The inner rails of a telescopic ladder end in open tube. A foot closes each one, and the inner section stands on these feet when the outer section has been taken off.

Requirements, measured from the rail's cut end:
- The rail is 22 x 60 mm outside with corners of 2 mm, and 19 x 55.2 mm inside. It may be drilled through its wide faces.
- An outer rail, a channel, slides over the end with 0.8 mm of play at the narrow faces and along the edges of one wide face, so the foot may not stand out beyond the rail's outline. Over the middle 47 mm of that wide face the channel stands 4 mm off, and the other wide face is open, so a rivet's ends may stand out there.
- With the outer section on and closed, the floor is 29 mm below the rail's end, and the foot must hang clear of it.
- With the ladder set up as a stepladder, the rail stands 18 degrees from upright, tilted in the plane of its 60 mm depth.
- Up to 1,470 N on one foot, on wet or finished floors, without marking them.
- It must not pull out in use.
- 80,000 a year.

Grip on a finished floor asks for rubber, and at this volume it is moulded, in a non-marking grey EPDM filled with silica. Ordinary black EPDM is filled with carbon black, and can leave dark streaks on a finished floor, which the brief rules out. The foot has the rail's own outline, so the outer rail passes it, and is 20 mm high, which leaves 9 mm to the floor with the ladder closed and the rail upright.

The sole is an arc of 80 mm radius. Across 60 mm it covers 22 degrees each way, so at 18 degrees the foot still stands on the curve and not on an edge. Nine shallow grooves cross it.

A plug 28 mm long fills the rail, with a chamfer to start it. Two tapered pockets core it out to walls of 3.5 mm, so that it moulds evenly. Between them I leave a 9 mm web, which takes the hole for one 4 mm rivet, 17 mm above the rail's end. The rivet passes through solid rubber and both walls of the rail, and holds the foot in. Its head stands out 1.4 mm, within the 4 mm that the outer rail leaves there, and its rolled end is on the open side.

CAD program (CadQuery, mm):

```python
"""Inner foot, of non-marking grey EPDM, filled with silica."""

import cadquery as cq

RAIL_W = 22
RAIL_D = 60
RAIL_R = 2
RAIL_SIDE, RAIL_EDGE = 1.5, 2.4  # walls
RIVET_UP = 17
RIVET_HOLE = 4.1
FOOT_H, FOOT_R, FOOT_TREADS = 20, 80, 9
FOOT_PLUG, FOOT_WALL, FOOT_WEB = 28, 3.5, 9
DRAFT = 1


def foot_pockets():
    """The two rooms that core out the inner foot."""
    width = (RAIL_D - 2 * RAIL_EDGE - FOOT_WEB) / 2 - FOOT_WALL
    room = (
        cq.Sketch()
        .rect(RAIL_W - 2 * (RAIL_SIDE + FOOT_WALL), width)
        .vertices()
        .fillet(3)
    )
    top = cq.Plane(
        origin=(0, (width + FOOT_WEB) / 2, FOOT_PLUG),
        xDir=(1, 0, 0),
        normal=(0, 0, -1),
    )
    return (
        cq.Workplane(top)
        .placeSketch(room)
        .extrude(FOOT_PLUG + FOOT_H / 2, taper=DRAFT)
        .mirror("XZ", union=True)
    )


tread_plane = cq.Workplane("YZ", origin=(0, 0, FOOT_R - FOOT_H))
grooves = (
    tread_plane.polarArray(FOOT_R + 0.5, -108, 36, FOOT_TREADS)
    .circle(1.3)
    .extrude(RAIL_W, both=True)
)
sole = tread_plane.circle(FOOT_R).extrude(RAIL_W, both=True).cut(grooves)

plug = (
    cq.Workplane("XY")
    .rect(RAIL_W - 2 * RAIL_SIDE, RAIL_D - 2 * RAIL_EDGE)
    .extrude(FOOT_PLUG)
    .edges("|Z")
    .fillet(RAIL_R / 2)
    .faces(">Z")
    .edges()
    .chamfer(0.8)
)

rivet = (
    cq.Workplane("YZ", origin=(0, 0, RIVET_UP))
    .circle(RIVET_HOLE / 2)
    .extrude(RAIL_W / 2, both=True)
)

result = (
    cq.Workplane("XY")
    .rect(RAIL_W, RAIL_D)
    .extrude(-FOOT_H)
    .edges("|Z")
    .fillet(RAIL_R)
    .intersect(sole)
    .union(plug)
    .cut(foot_pockets())
    .cut(rivet)
)
```
